An articulated drill rig's front frame ends in a cross wall, which carries the hinge to the rear frame. Heights are from the floor, widths from the middle plane.

- Frame sides, 50 mm thick, stand with their inner faces at ±400, from 400 to 1,070 high.
- Two hinge tongues, 70 thick and 760 wide at the root, are welded to the rear face, centred at 420 and 985.
- At rest, the booms' weight pulls the upper tongue rearward with about 170 kN and presses the lower one forward as hard.
- A propeller shaft passes at 620; its joints sweep 106 mm. Its bearing has a 20 mm flange, held by two M20 × 45 bolts at ±101.
- Each steering cylinder sweeps from 140 to 372 sideways, between 692 and 808 high.
- Hoses, 180 wide and 100 high, lie on a tray whose top is at 720.
- Mud and water; 40 a year.

The wall has to pass a shaft, hoses and two moving cylinders and still hold the hinge. I flame-cut it from 50 mm S355, 800 wide to fit between the sides.

It runs from 370 to 1,070 high. The lower tongue's underside is at 385, so 15 mm remain below it for a weld.

The openings are separate: a 140 mm hole for the shaft, a 200 × 150 window for the hoses with its lower edge level with the tray, and two windows of 245 × 170 for the cylinders. That leaves 30 mm of steel between shaft and hoses, and 32 between hoses and cylinders.

Above the windows a solid band backs the upper tongue, 200 mm high at its lowest, over the hoses. Taken alone, over 800 mm, it sees 170 kN × 0.8 / 8 = 17 kNm, or 204 MPa. The tongue's own stiffness lowers that.

The bearing's bolts screw into tapped holes, with 25 mm of thread in use.

CAD program (CadQuery, mm):

```python
"""Front bulkhead."""

import cadquery as cq

SIDES = (-1, 1)
SHAFT_Z = 620
STEADY_BOLT_Y = 101
FRAME_Y = 400
FRAME_T = 50
FRAME_BOTTOM = 400
HINGE_EAR_Z = 1070
STEER_Z = 750
LOOM_Z, LOOM_W, LOOM_H, SHAFT_WAY = 795, 200, 150, 140  # the way of hoses and cables across the hinge, and that of the shaft


def window(y, z, width, height, r):
    """A cutter for a window with rounded corners."""
    return (
        cq.Workplane("YZ")
        .center(y, z)
        .rect(width, height)
        .extrude(FRAME_T)
        .edges("|X")
        .fillet(r)
    )


def loom_way():
    """The hole for the propeller shaft, and apart from it the window for the hoses."""
    shaft = cq.Workplane("YZ").center(0, SHAFT_Z).circle(SHAFT_WAY / 2).extrude(FRAME_T)
    return shaft.union(window(0, LOOM_Z, LOOM_W, LOOM_H, 25))


bottom = FRAME_BOTTOM - 30

result = (
    cq.Workplane("YZ")
    .center(0, (bottom + HINGE_EAR_Z) / 2)
    .rect(2 * FRAME_Y, HINGE_EAR_Z - bottom)
    .extrude(FRAME_T)
    .edges("|X")
    .edges("<Z")
    .fillet(10)
    .cut(loom_way())
    .cut(
        cq.Workplane("YZ")
        .pushPoints([(s * STEADY_BOLT_Y, SHAFT_Z) for s in SIDES])
        .circle(20 / 2)
        .extrude(FRAME_T)
    )
)
for s in SIDES:
    result = result.cut(window(s * 255, STEER_Z, 245, 170, 40))
```
